- Ties the disc of a DN100 water valve to its stem, so that they turn together and line pressure cannot push the stem out.
- **Stem:** 15.8 mm in diameter, stainless, 650 MPa yield. The cross hole weakens it, and it must still carry the full torque there.
- **Disc:** its boss is 31 mm thick along the pipe, with a rounded crest on each side. Nothing may stand out past the crests into the flow.
- **Hole:** square to the stem, through boss and stem together, 26 mm above the disc's centre. It is reamed to the size this part needs.
- **Load:** 127 Nm when the air drive stalls against a jammed disc.
- Always in water, 5 to 90 °C. It must not work loose, but must come out again when the seat is changed.
- 3,000 a year.

The diameter is a bargain between pin and stem. At 127 Nm the pin is sheared on both sides of the stem with 127 / 0.0158 = 8.0 kN.

At 8 mm that is 8,000 / 50.3 = 160 MPa. Annealed 420 bar yields in shear at about 200 MPa, so it needs no hardening. A 6 mm pin would see 284 MPa and fail.

A thicker pin takes its metal from the stem. With an 8 mm hole the stem keeps 444 mm³ of torsion modulus and yields at about 165 Nm. An 11 mm hole would bring that below 127 Nm.

The pin is turned from bright stainless bar, which suits constant water. A knurl over its outer 2.5 mm, 0.05 mm over the hole, holds it, so that it can be driven in and, from the plain end, out again. The other 27.5 mm is 8 mm h8, which slides into the reamed hole. Were the pin 8.05 mm thick over its whole length, the 316 disc and the stem would grip it with some 200 MPa over 750 mm², which at a friction of 0.15 takes about 23 kN to drive, and the pin itself yields at 17 kN. The knurl alone, 1.9 mm long without its chamfer, has 48 mm² to grip, which takes about 200 × 48 × 0.15 = 1.4 kN. At 30 mm long it ends 0.5 mm below the boss's crest on each side. Both ends are chamfered 0.6 mm to start it in the hole.

The part in OpenSCAD (millimetres):

```openscad
// Disc pin, about its own middle; z runs along the pipe, to the knurled outer end.
// The knurl is drawn as a plain band as thick as its crests.

$fn = 96;

TIGHT = 0.05;
PIN_D = 8;
PIN_L = 30;
KNURL_L = 2.5;
EDGE = 0.6;

module pin(d, length, edge, knurl, tight) {
    r = d / 2;
    crest = r + tight / 2;
    z = length / 2;
    rotate_extrude()
        polygon([
            [0, -z],
            [r - edge, -z],
            [r, -z + edge],
            [r, z - knurl],
            [crest, z - knurl],
            [crest, z - edge],
            [crest - edge, z],
            [0, z]
        ]);
}

pin(PIN_D, PIN_L, EDGE, KNURL_L, TIGHT);
```
